At the top of an engraver's vertical axis, a NEMA 23 stepper must sit in line with a ball screw and return to that line after replacement. From the screw's axis, the trough-shaped body below reaches 33 mm back and 30 mm forward. Its end face is solid from 31 to 58 mm on either side, between 33 and 3 mm behind the axis. The motor has a 38.1 mm pilot, a 57 mm square flange 5 mm thick and four holes on a 47.14 mm square. It gives 1.8 N m and weighs 1.1 kg; screw thrust is taken elsewhere. A 25 mm coupling starts 11 mm below the motor's face. A switch lead rises 39 mm to the right and 6 mm forward. A hood, 127 mm wide inside, slides over everything. We build 150 a year.

Only torque and the motor's weight load this plate, so position matters more than strength. I mill it from 6061-T6, 126.4 × 63 × 10 mm. It follows the body and leaves the hood 0.3 mm a side.

- A 38.15 mm bore centres the motor's pilot.
- Four M4 threads take the motor from above. M4 × 12 screws pass its 5 mm flange and engage 7 mm.
- At 10 mm the plate ends 1 mm short of the coupling.
- Four M5 screws, 41 and 55 mm to either side, go into the solid part of the body's end.
- Two 4 mm dowels 96 mm apart fix the plate's place. They see 1.8 / 0.096 = 19 N at full torque, so their job is location.
- A 7 mm hole lets the switch lead through.
- Anodising is masked where fits matter.

The part in CadQuery (millimetres):

```python
"""Z motor plate. X runs down from the motor's face, Y to the right and Z forward; the screw's axis lies at Y 0, Z 25."""

import cadquery as cq


def both(size, middle=0):
    return middle - size, middle + size


SHEET = 1.5
CLEAR = {3: 3.4, 4: 4.5, 5: 5.5, 6: 6.6, 8: 9, 10: 11, 12: 13.5}
PIN = 4
EASY = 0.02
LEAD_IN = 0.5
MOTOR_PILOT = 38.1
MOTOR_PITCH = 47.14
MOTOR_PLATE = 10
SCREW_H = 25
PLATE_PINS = [(y, -1) for y in both(48)]
MOTOR_HOLES = [(y, z) for y in both(MOTOR_PITCH / 2) for z in both(MOTOR_PITCH / 2, SCREW_H)]
RAIL_SEAT = 22
SWITCH_W = 18


BODY_FLOOR = 8
BODY_SIDE = 55
BODY_ENDS = [(y, 7) for y in (-55, -41, 41, 55)]
HOOD_FACETS = ((65, 91, 33), (48, 108, 49), (48, 149, 75), (26, 171, 99))  # each crease: half width, forward, down
HOOD_PLAY = 0.3  # on each side of the Z body, its plates and the head back, as all are coated
BODY_W = 2 * (HOOD_FACETS[0][0] - SHEET - HOOD_PLAY)
GAUGE = 78
SWITCH_LEAD = (GAUGE / 2, RAIL_SEAT + SWITCH_W / 2)


plate = (
    cq.Workplane("YZ")
    .moveTo(0, (BODY_SIDE - BODY_FLOOR) / 2)
    .rect(BODY_W, BODY_SIDE + BODY_FLOOR)
    .extrude(MOTOR_PLATE)
    # NEMA 23 pilot, with a lead-in at its mouth
    .pushPoints([(0, SCREW_H)])
    .circle((MOTOR_PILOT + 0.05) / 2)
    .cutBlind(MOTOR_PLATE)
    .faces("<X")
    .edges("%CIRCLE")
    .chamfer(LEAD_IN)
)
plate = (
    plate.pushPoints(MOTOR_HOLES)
    .circle(4 / 2)
    .cutBlind(MOTOR_PLATE)
    .pushPoints(BODY_ENDS)
    .circle(CLEAR[5] / 2)
    .cutBlind(MOTOR_PLATE)
    .pushPoints(PLATE_PINS)
    .circle((PIN + EASY) / 2)
    .cutBlind(MOTOR_PLATE)
    .pushPoints([SWITCH_LEAD])
    .circle(7 / 2)
    .cutBlind(MOTOR_PLATE)
)

result = plate
```
